A drone's camera tilts from -65 to +70 degrees inside a yoke, and this is the left half of its housing, 3,000 a year, glued to a right half in the camera's middle plane. From the point where the tilt axis crosses that plane, the camera is a block of 16 x 10.4 x 12 mm, 10.4 mm along the axis, with a lens barrel of 12.6 mm that runs forward from 8 to 23 mm. On the left, the rotor of the tilt motor is 15.5 mm across, begins 8.2 mm out and has two M1.6 threads 4 mm above and below the axis; the yoke's cheek stands at 14.6 mm and its bridge passes 14.2 mm over the axis. The yoke leans 30 degrees nose-up, and measured along that lean the bridge's lower front edge lies 4.9 mm ahead of the axis. The motor gives 12 mN m at most, so the housing should be light.

Whatever turns under the yoke's bridge has to be round about the tilt axis, so the half is a barrel of 12.5 mm radius that ends 14 mm out. It passes the bridge by 1.7 mm and the cheek by 0.6 mm. PC-ABS moulds well at a 1.1 mm wall and glues well to the other half.

The motor sinks into a pocket 16.1 mm wide, which gives its rotor 0.3 mm all round. The pocket's floor is 1.1 mm thick, and two screws pass it from inside into the rotor. Their heads are 1.6 mm high in the 1.9 mm between floor and camera, so the camera goes in after them.

In front, half a snout with a 12.7 mm bore holds the lens barrel and ends at 20 mm, 3 mm short of the lens's tip. It is 15.1 mm across and stays ahead of the bridge, but only just: at +70 degrees the bridge's front edge stands 7.75 mm off the lens's axis, 0.2 mm clear of the snout. Inner corners have coves of 0.65 mm, and the barrel's outer edge is rounded by 1.2 mm.

The part in CadQuery (millimetres):

```python
"""Left camera shell."""

import math
import cadquery as cq

GLUE = 0.1
WALL = 1.3
DRAFT = 1
COVE = WALL / 2  # radius of the inside corners between walls
CAMERA_R = 12.5
CAMERA_HALF = 14
LENS_D = 12.6
SNOUT_TIP = 20
TILT_MOTOR_D, TILT_FLOOR, TILT_SCREW = 15.5, 8.2, 4
SIDES = (1, -1)


def tan(a):
    return math.tan(math.radians(a))


def peg(a, b, d, draft):
    """A round feature along Y from a to b, d across at a, that narrows toward b by its draft."""
    length = b - a
    cone = cq.Solid.makeCone(d / 2, d / 2 - length * tan(draft), length, cq.Vector(0, a, 0), cq.Vector(0, 1, 0))
    return cq.Workplane(obj=cone)


pocket, floor = TILT_MOTOR_D + 0.6, TILT_FLOOR
cavity_end = CAMERA_HALF - 1.1
snout_r = (LENS_D + 2.5) / 2

snout = (
    cq.Workplane("YZ", origin=(6, 0, 0))
    .moveTo(0, -snout_r)
    .threePointArc((snout_r, 0), (0, snout_r))
    .close()
    .extrude(SNOUT_TIP - 6)
)
lens_bore = cq.Workplane("YZ", origin=(8, 0, 0)).circle((LENS_D + GLUE) / 2).extrude(SNOUT_TIP - 8)
screw_holes = (
    cq.Workplane("ZX")
    .pushPoints([(s * TILT_SCREW, 0) for s in SIDES])
    .circle(1.8 / 2)
    .extrude(CAMERA_HALF)
)

result = (
    peg(0, CAMERA_HALF, 2 * CAMERA_R, DRAFT)
    .edges(">Y")
    .fillet(1.2)
    .union(snout)
    .cut(peg(0, cavity_end, 2 * CAMERA_R - 2.2, DRAFT))
    .union(peg(floor - 1.1, CAMERA_HALF - 0.5, pocket + 2, -DRAFT))
    .edges("%CIRCLE")
    .filter(lambda e: abs(e.Center().y - cavity_end) < 0.01)
    .fillet(COVE)
    .cut(peg(floor, CAMERA_HALF, pocket, -0.6))
    .cut(lens_bore)
    .cut(screw_holes)
)
```
